An 82 g lithium pack, 53 x 34 x 20 mm with edges rounded to 2 mm, rides in the forearm of a prosthetic arm and must neither rattle nor be crushed when its cells swell with age. Its pocket is 22.8 mm high from the floor to the underside of the electronics case above. A soft frame round the pack's foot leaves 51.8 x 32.8 mm free on the floor, centred under the pack. Design the cushion that goes once below the pack and once above it, for 400 pieces a year.

The pocket leaves 2.8 mm over the pack's height, or 1.4 mm on each face. Foam 2 mm thick is squeezed by 30% there: enough to hold 82 g still, with travel left for swelling.

I make the pad 45 x 26 mm. That lies wholly on the pack's flat face, which the rounded edges reduce to 49 x 30 mm, and it clears the frame by 3.4 mm all round, so the two foams do not ride up on each other. The corners have a 3 mm radius. The same piece serves above and below. It is a flat outline, so a laser cuts it from sheet without any tool.

The model, in build123d:

```python
"""Battery pad."""

from build123d import *

BATTERY = (53, 34, 20)
FOAM_T = 2
ADD = Mode.ADD
HERE = Location()


def pad(x0, x1, y0, y1, z0, z1, r=0, at=HERE, mode=ADD):
    """A block whose upright corners have the radius r."""
    with BuildSketch(Plane(at * Pos((x0 + x1) / 2, (y0 + y1) / 2, z0)), mode=Mode.PRIVATE) as plan:
        RectangleRounded(x1 - x0, y1 - y0, r) if r else Rectangle(x1 - x0, y1 - y0)
    extrude(plan.sketch, z1 - z0, mode=mode)


def slab(length, width, z0, z1, r=0, at=HERE, mode=ADD):
    pad(-length / 2, length / 2, -width / 2, width / 2, z0, z1, r, at, mode)


with BuildPart() as piece:
    slab(BATTERY[0] - 8, BATTERY[1] - 8, 0, FOAM_T, 3)

result = piece.part
```
